A small gear motor swings the side brush arm of a cleaning robot. It stands upright, shaft down, beside the toothed sector that it drives, and the only posts are on the far side. The bracket joins motor and posts. 300,000 a year, indoors, dusty.

Datum: motor axis, motor face at z = 0, sector towards -x.
- Motor 10 mm along x and 12 along y, standing above z = 0; M1.6 threads at y = ±4.5; boss 4 mm.
- Posts at (12, ±7), tops at z = -1.8, for 2.2 mm screws with heads 4.2 across.
- Tooth force at the 12-tooth pinion, about 10 mm below the face: 22 N sideways along y, 41 N at the peak, and 15 N pushing the pinion away from the sector.

The motor overhangs its screws by 12 mm, so stiffness between the two matters most. The post height leaves 1.8 mm for the plate. It widens from 16 mm at the motor's end to 21 at the other, which puts the most width where the sideways force has its longest lever.

On the upper face, behind the motor, stands a T of two ribs 3 mm high: one across the plate, one running back between the screws. The cross rib starts 6.2 mm from the axis and so clears the motor by 1.2. Even without ribs, 15 N at 10 mm below the face gives 150 N mm, or about 15 MPa in a plate 19 mm wide. The 41 N sideways twists it with 410 N mm, about 20 MPa of shear.

PC-ABS stands both together at the peak and moulds flat. Both ribs draw upward and all holes run straight through, so a plain two-part mould does it.

The part in build123d (millimetres):

```python
"""Motor bracket."""

from build123d import *

DRAFT = 0.6
THIN = 1.8
SMALL_CLEAR = 2.5
N20_HOLES = 4.5
BRACKET_EARS = [(12, 7), (12, -7)]


def rect(x0, x1, y0, y1, r=0):
    with BuildSketch() as s, Locations(((x0 + x1) / 2, (y0 + y1) / 2)):
        RectangleRounded(abs(x1 - x0), abs(y1 - y0), r) if r else Rectangle(abs(x1 - x0), abs(y1 - y0))
    return s.sketch


def discs(d, *spots):
    with BuildSketch() as s, Locations(*(spots or [(0, 0)])):
        Circle(d / 2)
    return s.sketch


def outline(*points, r=0):
    area = sum(a[0] * b[1] - a[1] * b[0] for a, b in zip(points, points[1:] + points[:1]))
    with BuildSketch() as s:
        Polygon(*(points if area > 0 else points[::-1]), align=None)
        if r:
            fillet(s.vertices(), r)
    return s.sketch


def prism(sketch, z0, z1, draft=DRAFT):
    """The sketch at z0, drawn out to z1 and narrowing by the draft."""
    solids = []
    for face in sketch.faces():
        solid = Solid.extrude(face.translate((0, 0, z0)), (0, 0, z1 - z0))
        if draft:
            solid = solid.draft([f for f in solid.faces() if abs(f.normal_at().Z) < 0.5], Plane((0, 0, z0), z_dir=(0, 0, z1 - z0)), draft)
        solids.append(solid)
    return solids[0] if len(solids) == 1 else Part(solids)


def pad(sketch, z0, z1, draft=DRAFT):
    add(prism(sketch, z0, z1, draft))


def pocket(sketch, z0, z1, draft=DRAFT):
    add(prism(sketch, z0, z1, draft), mode=Mode.SUBTRACT)


def bore(d, spots, z0, z1):
    pocket(discs(d, *spots), z0, z1, DRAFT if abs(z1 - z0) > 8 else 0)


def motor_holes(z0, z1):
    """The face of a gear motor, with its width along y."""
    bore(4.2, [(0, 0)], z0, z1)
    bore(1.8, [(0, N20_HOLES), (0, -N20_HOLES)], z0, z1)


with BuildPart() as p:
    pad(outline((-6, -8), (15.5, -10.5), (15.5, 10.5), (-6, 8), r=2), -THIN, 0)
    pad(rect(6.2, 7.6, -7, 7) + rect(7, 14.5, -0.7, 0.7), 0, 3)
    motor_holes(-THIN, 0)
    bore(SMALL_CLEAR, BRACKET_EARS, -THIN, 0)

result = p.part
```
